Each router spindle needs two of these, so 300 a year: one at either end of the motor's rotor, to correct imbalance in two planes after the shaft is assembled. The shaft's seat is 10.518 to 10.523 mm across and leaves 6 mm of length for each. The finished shaft goes in through a stator bore of 21 mm. It turns at 50,000 rpm, and the part must neither loosen nor shift. After correction at most about 0.06 g mm a plane may remain (G2.5), and corrections must be possible at any angle round the shaft.

Correction by screws beats grinding metal away, because a screw can be moved or trimmed again. Eight M3 threads run radially through the ring, one every 45 degrees. An M3 x 4 set screw adds about 1 g mm, 0.1 mm off its length takes away about 0.03 g mm, and two neighbouring screws, trimmed in length, make any angle between them. At 50,000 rpm such a screw pulls outward with about 27 N, and a loose one would hit the winding, so after the last trim each is tightened against the shaft with threadlocker. The balance is then measured once more, since a 10 mg drop of threadlocker there makes about 0.07 g mm.

The outside is 20 mm, to pass the 21 mm stator bore. The screws end below that surface. The length is the 6 mm there is.

Nothing but the fit holds the ring. Bored 10.5 JS6, it is shrunk on with 12 to 29 µm of interference. At 50,000 rpm the bore grows by about 1 µm, and at 100 °C by about 5 µm more than the shaft, which is of 42CrMo4. Of the loosest fit about 6 µm is left, so the grip stays. Above about 13 µm of interference the bore yields, as 303 does at some 240 MPa, but the ring stays sprung on the shaft. Stainless 303 turns cleanly from bar, and the holes are drilled and tapped in an indexing jig.

The model, in build123d:

```python
"""Balance ring."""

import math
from collections import namedtuple
from build123d import *

PITCH = {2.5: 0.45, 3: 0.5, 4: 0.7, 5: 0.8, 6: 1.0}
ROTOR_BORE = 10.5
BALANCE_D, BALANCE_L, BALANCE_HOLES = 20, 6, 8  # a ring at each end of the rotor


def polar(r, angle, about=(0, 0)):
    return about[0] + r * math.cos(math.radians(angle)), about[1] + r * math.sin(math.radians(angle))


class Profile:
    """Half section of a turned piece. Corners are (diameter, z) or (diameter, z, chamfer), from the lower end up."""

    def __init__(self, outside, inside=None):
        inside = inside or [(0, outside[0][1]), (0, outside[-1][1])]
        loop = [*outside, *inside[::-1]]
        cut = []
        for k, (d, z, *edge) in enumerate(loop):
            here = Vector(d / 2, z)
            ways = [(Vector(p[0] / 2, p[1]) - here).normalized() for p in (loop[k - 1], loop[(k + 1) % len(loop)])]
            cut.append([(p.X, p.Y) for p in ([here + way * edge[0] for way in ways] if edge else [here])])
        self.outside = [p for corner in cut[:len(outside)] for p in corner]
        self.inside = [p for corner in cut[len(outside):] for p in corner][::-1]

    def sketch(self):
        with BuildSketch(Plane.XZ, mode=Mode.PRIVATE) as half:
            Polygon(*self.outside, *self.inside[::-1], align=None)
        return half.sketch


def sleeve(bore, d, length, edge=0.3):
    return Profile([(d, 0, edge), (d, length, edge)], [(bore, 0, edge), (bore, length, edge)])


Holes = namedtuple("Holes", "name kind d depth way at through pitch head sink", defaults=(False, 0, 0, 0))


def tapped(name, d, depth, way, at, through=False, pitch=0):
    return Holes(name, "tap", d, depth, way, at, through, pitch or PITCH[d])


def pilot(holes):
    """Diameter and depth of the drill that opens a hole."""
    if holes.kind == "tap":
        return holes.d - holes.pitch, holes.depth + (0 if holes.through else 2 * holes.pitch)
    if holes.kind == "ream":
        return round(holes.d - 0.2, 1), holes.depth + (0 if holes.through else 1)
    return holes.d, holes.depth


def drill(table):
    """Cuts a table of holes into the open part."""
    low = (Align.CENTER, Align.CENTER, Align.MIN)
    for holes in table:
        with Locations(*[Plane(at, z_dir=holes.way) for at in holes.at]):
            for d, depth in dict.fromkeys([(holes.d, holes.depth), pilot(holes)]):
                if not holes.through or d == holes.d:
                    Cylinder(d / 2, depth, align=low, mode=Mode.SUBTRACT)
            if holes.sink:
                Cylinder(holes.head / 2, holes.sink, align=low, mode=Mode.SUBTRACT)
            elif holes.head:
                Cone(holes.head / 2, holes.d / 2, (holes.head - holes.d) / 2, align=low, mode=Mode.SUBTRACT)


BALANCE_RING = sleeve(ROTOR_BORE, BALANCE_D, BALANCE_L)
BALANCE_TABLE = [tapped("balancing screw", 3, (BALANCE_D - ROTOR_BORE) / 2 + 0.3, (*polar(-1, a), 0), [(*polar(BALANCE_D / 2, a), BALANCE_L / 2)], True)
                 for a in range(0, 360, 360 // BALANCE_HOLES)]

with BuildPart() as ring:
    revolve(BALANCE_RING.sketch(), Axis.Z)
    drill(BALANCE_TABLE)

result = ring.part
```
